Below the body of a walking toy a short stub of shaft sticks out, and the gear that it must drive lies well beneath it. This part bridges the gap. Heights are from the shaft's lower end.
- Shaft: steel hexagon, 3 mm across flats. The body's underside is 5.5 mm above its end.
- Driven gear: 25 teeth of module 0.9, unshifted, with a 3 mm face. Its axis leans 5 degrees from the shaft's and passes 18.1 mm from it at the mesh. Where the two meet, its teeth lie 10.1 to 13.1 mm below the shaft's end. A flange, 24.8 mm across, closes them below. Under the toy's weight the gear rocks with its wheel: the lean drops to 2.5 degrees, the distance grows to about 18.4 mm and the teeth at the mesh rise by 0.5 mm.
- Speed: the gear turns at 0.6 of the shaft.
- Torque: 0.05 N m.
- A child pushes the part on and pulls it off without tools, many times.

A speed of 0.6 of the shaft's asks for 0.6 × 25 = 15 teeth. Module 0.9 is coarse enough to run with the axes 5 degrees apart, and when the gear rocks out to 18.4 mm the contact ratio is still about 1.17. The teeth are shifted by 0.15 and shortened to an addendum of 0.9. They carry 50/6.75 = 7.4 N over about 2.1 mm of shared face, roughly 13 MPa at the root, so moulded ABS will do.

A sleeve, 6.7 mm across and 5.6 at its neck, reaches up to the shaft. Its socket is 5.2 mm deep and 3.1 mm across flats. Those flats guide and drive; only three crush ribs at the bottom, 1.6 mm long, grip, so the push stays light and the moulds' scatter doesn't matter.

The sleeve is cored from below to keep its walls thin. A 0.9 mm flange above the teeth gives the mould a place to part and to feed, clear of the flanks. The pinion's teeth lie 9.3 to 12.3 mm below the shaft's end, so when the gear has risen, about 0.3 mm is left between its teeth and this flange, and as much between the pinion's end and the gear's own flange.

The part in CadQuery (millimetres):

```python
"""Foot pinion. Its flange's underside on z = 0."""

import math
import cadquery as cq

DRAFT = 1
RIB = 1.2
PLAY = 0.1
LEAD = 0.3
CRUSH, CRUSH_R, CRUSH_L = 0.2, 0.4, 1.6  # crush ribs: their press fit, their radius, their length in a socket that drives
SHAFT_AF = 3
SHAFT_Z = 30.5
FOOT_MODULE = 0.9
PINION_TEETH = 15
PINION_Z, PINION_D, SLEEVE_D = (-25.3, -28.8, -38.9, -39.8, -42.8), 15.8, (5.6, 6.7)  # levels: neck, sleeve, flange (two), end


def cos(degrees):
    return math.cos(math.radians(degrees))


def sin(degrees):
    return math.sin(math.radians(degrees))


def tan(degrees):
    return math.tan(math.radians(degrees))


def turned(profile):
    """A profile of (radius, z) revolved about z."""
    return cq.Workplane("XZ").polyline(profile).close().revolve(360, (0, 0), (0, 1))


def hexagon(across_flats, z):
    plane = cq.Plane(origin=(0, 0, z), xDir=(0, 1, 0), normal=(0, 0, 1))
    return cq.Workplane(plane).polygon(6, across_flats / cos(30))


def gear_outline(module, teeth, shift=0, tip=1, depth=1.25, thinned=0.05):
    """Involute teeth of 20 degrees, the first on +x. Each is thinned by half the backlash."""
    pitch = module * teeth / 2
    base, top, root = pitch * cos(20), pitch + module * (tip + shift), pitch - module * (depth - shift)
    low = max(base, root)
    middle = (low + top) / 2
    on_pitch = (module * (math.pi / 2 + 2 * shift * tan(20)) - thinned) / (2 * pitch) + tan(20) - math.radians(20)

    def flank(r, tooth, side):
        pressure = math.acos(base / max(r, base))
        angle = 360 * tooth / teeth + side * math.degrees(on_pitch - math.tan(pressure) + pressure)
        return r * cos(angle), r * sin(angle)

    outline = cq.Workplane("XY").moveTo(*flank(root, 0, -1))
    for k in range(teeth):
        outline = (
            outline.lineTo(*flank(low, k, -1))
            .threePointArc(flank(middle, k, -1), flank(top, k, -1))
            .lineTo(*flank(top, k, 1))
            .threePointArc(flank(middle, k, 1), flank(low, k, 1))
            .lineTo(*flank(root, k, 1))
        )
        if k < teeth - 1:
            outline = outline.lineTo(*flank(root, k + 1, -1))
    return outline.close()


neck, sleeve, flange, _, end = (z - PINION_Z[3] for z in PINION_Z)
floor = -SHAFT_Z - PINION_Z[3]
neck_r, sleeve_r = SLEEVE_D[0] / 2, SLEEVE_D[1] / 2

# flange, sleeve and neck
body = turned([
    (0, 0),
    (PINION_D / 2, 0),
    (PINION_D / 2, flange - 0.15),
    (PINION_D / 2 - 0.15, flange),
    (sleeve_r + (sleeve - flange) * tan(DRAFT), flange),
    (sleeve_r, sleeve),
    (neck_r + (neck - sleeve) * tan(DRAFT), sleeve),
    (neck_r, neck),
    (0, neck),
])
gear = gear_outline(FOOT_MODULE, PINION_TEETH, 0.15, 0.9).extrude(end)

# The walls of the socket guide and drive the shaft; only the ribs at the bottom grip.
socket = hexagon(SHAFT_AF + PLAY, neck).extrude(floor - neck)
lead_in = hexagon(SHAFT_AF + PLAY + 2 * LEAD, neck).extrude(-LEAD, taper=45)
crush_ribs = (
    cq.Workplane("XY", origin=(0, 0, floor))
    .polarArray((SHAFT_AF - CRUSH) / 2 + CRUSH_R, 0, 360, 3)
    .circle(CRUSH_R)
    .extrude(CRUSH_L)
    .faces(">Z")
    .edges()
    .chamfer(CRUSH)
)

# hollow from below
bore_r, recess_r = sleeve_r - RIB, sleeve_r + 1
bore_top, recess_top = floor - RIB, -0.5
hollow = turned([
    (0, end),
    (recess_r, end),
    (recess_r - (recess_top - end) * tan(DRAFT), recess_top),
    (bore_r - (recess_top - end) * tan(DRAFT), recess_top),
    (bore_r - (bore_top - end) * tan(DRAFT), bore_top),
    (0, bore_top),
])

result = body.union(gear).cut(socket).cut(lead_in).union(crush_ribs).cut(hollow)
```
